The pool robot's scrubbing roller is split, and its two halves need a common bearing in the middle. 20,000 a year.

Datum: roller axis on the centre line; the floor is 43 mm below. Each shaft ends in a stainless pivot, 7.8 mm across and 6 mm long, whose tip stands 1.1 mm from the centre plane. A 12 mm clip sits on each shaft from 7.1 mm out, and the rollers begin 8 mm out with end plugs 60 mm across; their finned sleeves, about 91 mm across, begin 10.5 mm out.

The hull offers a downward-facing seat 26 mm below the axis, in a tunnel 17 mm wide, with 2.8 mm pilot holes 63 and 79 mm behind it. Its front wall stands 47.4 mm behind the axis at 37 mm above it, leaning forward 1.35 degrees, with a 4 mm hole there for a 3.5 x 13 screw from inside.

Set down on its rollers, the machine pushes up here with 100 N. Everything runs at 57 rpm in sandy water, ungreased.

The pivots run at 57 rpm without grease, so the whole support is acetal and is its own bearing. Each pivot has an 8 mm bore and reaches 5.5 mm into it. A 1.6 mm web between the bores keeps the two shafts apart and takes their end thrust.

Only 16 mm is free between the rollers. The plate is 3 mm thick, and the hub, 13.2 mm long, ends 0.5 mm short of each clip. A 62 mm disc with a thicker rim surrounds the hub.

The 100 N acts 47 mm ahead of the wall, a moment of 4.7 N m. The plate is about 65 mm tall there, so it bends to only 4,700 / 2,110 = 2.2 MPa. The foot, 16 mm wide, lies under the hull's seat, so the upward push goes into the hull and not into its two screws. A boss at the top takes the third screw; with 64 mm between top and foot, the moment presses the boss on the wall with about 73 N and loads the foot's two screws sideways with as much.

CAD program (CadQuery, mm):

```python
"""Roller support. Its foot is screwed under the hull, and the top of its web to the hull's front wall.

+y is forward and z is up from the floor; the roller axis lies at y = 201, z = 43."""

import math
import cadquery as cq

BELLY_Z = 11
ROLLER_Y = 201
ROLLER_Z = 43
PLATE = 3
HULL_Y1 = 152
HULL_LEAN = 1.35
SEAT_Z = 17      # the hull's downward-facing seat, on which the foot's top lies
ROLLER_SHAFT_X = 1.1
THRUST_WEB = 1.6
PIVOT_D = 7.8
PIVOT_L = 6
SUPPORT_YS, SUPPORT_Z = (122, 138), 80
BOSS_D, PILOT_D, CLEAR_D, PILOT_L = 7.5, 2.8, 4, 11


def slope(degrees):
    return math.tan(math.radians(degrees))


def post(at, way, d, length, draft):
    """A round post or hole of diameter d at its foot; a negative draft widens it."""
    return cq.Workplane(obj=cq.Solid.makeCone(d / 2, d / 2 - length * slope(draft), length, cq.Vector(*at), cq.Vector(*way)))


def hull_front(z):
    """The front wall's outside at a height."""
    return HULL_Y1 + (z - BELLY_Z) * slope(HULL_LEAN)


hub, top, wall = ROLLER_SHAFT_X + PIVOT_L - 0.5, SUPPORT_Z + 2, (0, hull_front(SUPPORT_Z), SUPPORT_Z)

# Disc with its hub and rim, turned about the roller axis
ring = [(0, hub), (6.9, hub), (7, 1.5), (28.3, 1.5), (28.4, 3.5), (30.9, 3.5), (31, 0)]
disc = (
    cq.Workplane("XY", origin=(0, ROLLER_Y, ROLLER_Z))
    .polyline([(x, r) for r, x in ring] + [(-x, r) for r, x in ring[-2::-1]])
    .close()
    .revolve(360, (0, 0), (1, 0))
)

# Web between the disc, the foot and the front wall
arm = [(hull_front(SEAT_Z) + 0.4, SEAT_Z - 1), (ROLLER_Y - 8, SEAT_Z - 1), (ROLLER_Y - 8, ROLLER_Z + 28), (wall[1] + 12, top), (hull_front(top) + 0.4, top)]
web = cq.Workplane("YZ").polyline(arm).close().extrude(1.5, both=True)

# Foot, drafted to both sides
foot = (
    cq.Workplane("YZ")
    .center(144, SEAT_Z - PLATE / 2)
    .rect(58, PLATE)
    .extrude(8, taper=0.5)
    .mirror("YZ", union=True)
)

# Screw boss, cut off along the leaning front wall
hull = (
    cq.Workplane("YZ")
    .polyline([(hull_front(70), 70), (hull_front(90), 90), (HULL_Y1 - 12, 90), (HULL_Y1 - 12, 70)])
    .close()
    .extrude(10, both=True)
)
boss = (
    cq.Workplane("XY", origin=wall)
    .polyline([(0, -1), (BOSS_D / 2, -1), (BOSS_D / 2, PILOT_L), (0, PILOT_L + 3.5)])
    .close()
    .revolve(360, (0, 0), (0, 1))
    .edges("%CIRCLE").edges(">Y").fillet(1)
    .cut(hull)
)

# Pivot sockets with chamfered mouths, and the screw holes
socket = post((THRUST_WEB / 2, ROLLER_Y, ROLLER_Z), (1, 0, 0), PIVOT_D + 0.2, 8, -0.6).union(
    post((hub - 0.6, ROLLER_Y, ROLLER_Z), (1, 0, 0), PIVOT_D + 0.2, 1, -45)
)
support_holes = (
    cq.Workplane("XY", origin=(0, 0, SEAT_Z - PLATE - 1))
    .pushPoints([(0, y) for y in SUPPORT_YS])
    .circle(CLEAR_D / 2)
    .extrude(PLATE + 1.1)
)
support_pilot = (
    cq.Workplane("XZ", origin=(0, wall[1] + PILOT_L, SUPPORT_Z))
    .circle(PILOT_D / 2)
    .extrude(PILOT_L + 1)
)

support = (
    disc.union(web)
    .union(foot)
    .union(boss)
    .cut(socket)
    .cut(socket.mirror("YZ"))
    .cut(support_holes)
    .cut(support_pilot)
)

result = support
```
